A window cleaning robot shows its state by two lamps and listens to an infrared remote through a dark window in its white top. The window lies in an upright-sided pocket of the cover. Seen from above, the pocket measures 34.4 x 30.4 mm with 4.4 mm corners, and its flat floor has a 28.6 x 24.6 mm opening in its middle. With the glass at z = 0, the floor's centre is 91.5 mm from the robot's middle at z = 72.7, and it falls 11° outward along the 30.4 mm way. The pocket's rim curves along the 30.4 mm way only: it stands 2.7 mm above the floor at the middle and 2.1 mm at both ends. The lamps and receiver sit about 10 mm below. Expect spray water, sunlight and knocks in handling; 50,000 are needed a year.

The window has to hide the board, pass infrared and survive knocks, so it is moulded in smoked polycarbonate of an infrared-passing grade.

Its outline is 33.6 x 29.6 mm with 4 mm corners. That leaves 0.4 mm all round, room for the stub of a gate at the edge. It overlaps the opening by 2.5 mm on every side, which is the width of the glue seat.

The underside is flat and leans 11°, to lie on the pocket's floor. The top is a single arc lengthways and straight across, following the rim about 0.2 mm below it, so the rim takes the scuffs. This makes the piece 2.5 mm thick at the middle and about 1.9 mm at the ends, even enough to mould clear. The sides stand upright like the pocket's and need no clips, as glue holds it.

The part in CadQuery (millimetres):

```python
"""Indicator window."""

import math
import cadquery as cq

LOBE_Y, LOBE_R = 72.5, 69
SHOULDER_Z = 61
TOP_Z = 80
BAND = 7.2
LEDGE = 0.9
ARCH = 3.5
WINDOW_Y = 91.5
WINDOW_W = 33.6
WINDOW_L = 29.6
WINDOW_R = 4
WINDOW_Z = 72.7
WINDOW_TILT = -11


def saddle_z(y):
    """Height of the spine."""
    r = LOBE_R - BAND - LEDGE
    return SHOULDER_Z + (TOP_Z - SHOULDER_Z) * (1 - (abs(y) / (LOBE_Y + r)) ** ARCH)


def seat_z(y):
    return WINDOW_Z + (y - WINDOW_Y) * math.tan(math.radians(WINDOW_TILT))


def window_block(grow, proud):
    """The window's outline from its seat up to the spine's curve."""
    curve = [(y, saddle_z(y) + proud) for y in (WINDOW_Y - WINDOW_W / 2 - 2, WINDOW_Y, WINDOW_Y + WINDOW_W / 2 + 2)]
    side = (
        cq.Workplane("YZ")
        .moveTo(*curve[0])
        .threePointArc(curve[1], curve[2])
        .lineTo(curve[2][0], seat_z(curve[2][0]))
        .lineTo(curve[0][0], seat_z(curve[0][0]))
        .close()
        .extrude(WINDOW_W, both=True)
    )
    return (
        cq.Workplane("XY", origin=(0, WINDOW_Y, SHOULDER_Z))
        .rect(WINDOW_W + 2 * grow, WINDOW_L + 2 * grow)
        .extrude(TOP_Z - SHOULDER_Z)
        .edges("|Z")
        .fillet(WINDOW_R + grow)
        .intersect(side)
    )


result = window_block(0, 0.3)
```
